Each side arm of a spraying drone begins with a fixed length that joins the body to the arm's folding joint. Design that length; its datum is the floor of the seat at the body.

- Both seats are slit clamps with a 30.1 mm bore, 45 mm deep. Their floors are 250 mm apart.
- In each seat an M3 screw enters from the same side, at mid-height, 20 mm from the floor. It keeps the arm from turning.
- The rotor pushes up with 95 N at 685 mm from the datum.
- A wiring loom with its plugs must pass through: keep 26 mm clear.
- Two per craft, 300 a year. The parts live in spray and sun, and every gram is lifted in flight.

The worst section is at the mouth of the body's seat, 45 mm from the datum. There the moment is 95 N × 640 mm = 61 N m. A 30 mm tube with a 1 mm wall has a section modulus of 639 mm³, so the stress is 95 MPa.

In 6063-T6, which yields near 170 MPa, that would leave a factor of 1.8 for gusts and knocks. 7075-T6 yields near 500 and leaves about five at the same weight, 64 g. The 28 mm bore passes the loom's plugs.

The tube is sawn to 250 mm, so it reaches both seat floors. One 3.2 mm hole, 20 mm from each end, takes the locking screw. Both holes go through one wall only and lie at mid-height, where upward bending puts almost no stress. A drill jig keeps them in line, because they set the angle between body and folding joint. The tube is then anodised.

The model, in build123d:

```python
"""Stub tube."""

from build123d import *

CLOSE = {3: 3.2, 4: 4.2}
STUB_L = 260
TUBE_D, TUBE_WALL = 30, 1
SEAT_FLOOR = 5
LOCK_FROM_END = 20
STUB_TUBE_L = STUB_L - 2 * SEAT_FLOOR
BASE = (Align.CENTER, Align.CENTER, Align.MIN)


def boss(at, along, d, length, mode=Mode.ADD):
    with Locations(Plane(at, z_dir=along)):
        Cylinder(d / 2, length, align=BASE, mode=mode)


def hole(at, along, d, depth):
    boss(at, along, d, depth, Mode.SUBTRACT)


length = STUB_TUBE_L

with BuildPart() as tube:
    boss((0, 0, 0), (1, 0, 0), TUBE_D, length)
    hole((0, 0, 0), (1, 0, 0), TUBE_D - 2 * TUBE_WALL, length)
    for x in (LOCK_FROM_END, length - LOCK_FROM_END):
        hole((x, 0, 0), (0, 1, 0), CLOSE[3], TUBE_D)

result = tube.part
```
